This is the sliding part of a robot's sprung foot. It carries the foot, houses the spring and runs in and out with every step, in sand.

Datum: z down the leg from the knee axis, foot fully out.

- Stroke: 20 mm upward, ended by a bumper at z = 49 that is 19 mm across.
- Guides: a fixed bush, 18 mm bore, z = 121 to 131, whose upper face also ends the outward travel; and a slit ring, 20.9 × 17.9 × 5.5 mm, that travels with the part in a 21 mm tube, from z = 70.5.
- Wiper: a fixed felt ring, 17.8 mm bore, z = 131 to 134.
- Spring: 14 mm outside, lower end at z = 150. A sensor stem of 14 mm enters from above, down to z = 108.
- Foot: an M6 stud, 8 mm long, with a 12 mm shoulder that seats at z = 165.
- Load: 125 N along the leg, and a 100 N sideways knock at z = 220.
- Quantity: 16 a year.

A thin, hard tube suits this duty. I turn it from 7075-T6 and hard anodise it, so that sand under the wiper scores it more slowly. Quartz is harder than the film, so the tube still wears.

The outside runs at 17.9 mm in the 18 mm bush, and a 16 mm bore leaves 0.95 mm of wall round spring and stem. A 100 N knock bends it most where it leaves the bush: 100 N × 89 mm over a section modulus of 204 mm³ is 44 MPa.

Three collars of 20.4 mm stand on the part that stays in the tube. Two of them form the guide ring's groove. The third, at z = 119.5 to 121, meets the bush and keeps the plunger in. Between them the tube is back at 17.9 mm to save mass.

Ring and bush are 53 mm apart with the foot out and further apart as it goes in. Below the spring's floor at z = 150 the end is solid, with a 10 mm deep M6 thread for the foot.

The part in CadQuery (millimetres):

```python
"""Plunger."""

import cadquery as cq

STROKE = 20
NECK_END = 37
SEAT_Z = NECK_END + 2
SEAT_T = 6
BUSH_FROM = 121
SLEEVE_BORE = 21
PLUNGER_D, PLUNGER_END, PLUNGER_BORE, PLUNGER_FLOOR, PLUNGER_COLLAR, PLUNGER_COLLAR_W = 18, 165, 16, 150, 20.4, 1.5
BUMPER_T = 4
PLUNGER_TOP, PLUNGER_PLAY = SEAT_Z + SEAT_T + BUMPER_T + STROKE, 0.1
GUIDE_RING_Z, GUIDE_RING_W = PLUNGER_TOP + PLUNGER_COLLAR_W, 5.6  # ring and bush, both PTFE, guide the plunger 53 mm apart
STUD_L = 8


def revolved(profile):
    """A round piece, from the (diameter, z) corners of its half section."""
    return (
        cq.Workplane("XZ")
        .polyline([(d / 2, z) for d, z in profile])
        .close()
        .revolve(360, (0, 0), (0, 1))
    )


def disc(d, z=0):
    return cq.Workplane("XY", origin=(0, 0, z)).circle(d / 2)


def make_ring(bore, outside, length, z=0):
    return disc(outside, z).circle(bore / 2).extrude(length)


PLUNGER_OUTSIDE = [(PLUNGER_COLLAR, PLUNGER_TOP), (PLUNGER_COLLAR, BUSH_FROM), (PLUNGER_D - PLUNGER_PLAY, BUSH_FROM),
                   (PLUNGER_D - PLUNGER_PLAY, PLUNGER_END - 1.5), (PLUNGER_D - 1.5, PLUNGER_END)]
PLUNGER_GROOVES = ((GUIDE_RING_Z, GUIDE_RING_Z + GUIDE_RING_W), (GUIDE_RING_Z + GUIDE_RING_W + PLUNGER_COLLAR_W, BUSH_FROM - PLUNGER_COLLAR_W))
STUD_HOLE_D, STUD_HOLE_END = 5, PLUNGER_END - 12

plunger = revolved([(0, PLUNGER_TOP), *PLUNGER_OUTSIDE, (0, PLUNGER_END)])
for start, end in PLUNGER_GROOVES:
    plunger = plunger.cut(make_ring(PLUNGER_D - PLUNGER_PLAY, SLEEVE_BORE, end - start, start))
plunger = plunger.cut(disc(PLUNGER_BORE, PLUNGER_TOP).extrude(PLUNGER_FLOOR - PLUNGER_TOP))

# the drilled hole, with its 118 degree point
stud_hole = revolved([(0, PLUNGER_END), (STUD_HOLE_D, PLUNGER_END), (STUD_HOLE_D, STUD_HOLE_END),
                      (0, STUD_HOLE_END - 0.3 * STUD_HOLE_D)])
plunger = plunger.cut(stud_hole)
plunger = plunger.cut(disc(6, PLUNGER_END).extrude(-STUD_L - 2))  # M6 for the foot rod

result = plunger
```
